Third intermediate shaft of a toy gearbox: one free-running piece on a fixed 2 mm steel pin. It floats between two housing faces 9.25 mm apart. Take the first face as datum.

- Driven by a 10-tooth pinion, module 0.6, shift +0.35, centres 13.2 mm, present up to 4.15 mm. Step down 3.4 to 1.
- Drives a 28-tooth gear, module 0.8, shift -0.35, centres 15.2 mm, present from 5.15 mm onward. Step down 2.8 to 1.
- That second gear's axle is 6 mm thick and passes the whole length of your part.

All teeth are 20 degrees. A slip clutch limits the output to 0.16 N m, in either direction. Greased, indoors, 100,000 a year.

The ratios fix 34 teeth on the wheel and 10 on the pinion. The wheel's tips reach 10.6 mm, so it passes the 6 mm axle with 1.6 mm to spare.

At 0.16 N m the output teeth see 160 / 11.2 = 14 N. The pinion is 5 mm long, of which about 3.5 mm meets its partner. With a form factor near 0.3, the root stress is 14 / (3.5 x 0.8 x 0.3), about 17 MPa. Acetal bears that for the short time a clutch slips, and runs on steel with grease.

Both gears are one straight-pull moulding, so no joint has to carry the torque. The wheel is 3 mm wide but dished to a 1.5 mm web, with about as much under its teeth, so that it shrinks evenly and stays round. A 5 mm hub stands 0.5 mm proud and takes the end thrust on a small face. The bore is 2.1 mm. Overall length is 8.5 mm, which leaves end float.

The model, in build123d:

```python
"""Last cluster gear."""

from functools import cache
from math import acos, cos, pi, radians, sin, tan
from build123d import *

LEAD_IN = 0.3
MODULE, PINION_TEETH, WHEEL_TEETH, SHIFT, BACKLASH, PRESSURE = 0.6, 10, 34, 0.35, 0.12, 20
LAST_MODULE = 0.8
GEAR_BOSS = 0.5
GEAR_WIDE = 3
PINION_WIDE = 5
GEAR_HUB_D, GEAR_RIM_IN, GEAR_WEB = 5, 15.4, 1.5
GEAR_BORE = 2.1
UP = (Align.CENTER, Align.CENTER, Align.MIN)


@cache
def teeth(count, shift, first=0, module=MODULE):
    """The outline of an involute gear; a tooth stands at the angle first."""
    pitch_r, angle = module * count / 2, radians(PRESSURE)
    base, tip, root = pitch_r * cos(angle), pitch_r + module * (1 + shift), pitch_r - module * (1.25 - shift)
    half = (module * (pi / 2 + 2 * shift * tan(angle)) - BACKLASH / 2) / (2 * pitch_r) + tan(angle) - angle

    def flank(r, centre, side):
        roll = acos(min(base / r, 1))
        turn = centre + side * (half - tan(roll) + roll)
        return r * cos(turn), r * sin(turn)

    start = max(base, root + module / 4)
    with BuildSketch() as sketch:
        with BuildLine():
            for k in range(count):
                centre = radians(first) + 2 * pi * k / count
                for side in (-1, 1):
                    Line(flank(root, centre, side), flank(start, centre, side))
                    ThreePointArc(*[flank(r, centre, side) for r in (start, (start + tip) / 2, tip)])
                Line(flank(tip, centre, -1), flank(tip, centre, 1))
                Line(flank(root, centre, 1), flank(root, centre + 2 * pi / count, -1))
        make_face()
    return sketch.sketch


pinion_module = LAST_MODULE

with BuildPart() as part:
    extrude(Plane.XY.offset(GEAR_BOSS) * teeth(WHEEL_TEETH, -SHIFT, 180 / WHEEL_TEETH), amount=GEAR_WIDE)
    Cylinder(GEAR_RIM_IN / 2, GEAR_BOSS + GEAR_WIDE - GEAR_WEB, align=UP, mode=Mode.SUBTRACT)
    Cylinder(GEAR_HUB_D / 2, GEAR_BOSS + GEAR_WIDE, align=UP)
    extrude(Plane.XY.offset(GEAR_BOSS + GEAR_WIDE) * teeth(PINION_TEETH, SHIFT, module=pinion_module), amount=PINION_WIDE)
    with Locations(Plane.YX):
        CounterSinkHole(GEAR_BORE / 2, GEAR_BORE / 2 + LEAD_IN)

result = part.part
```
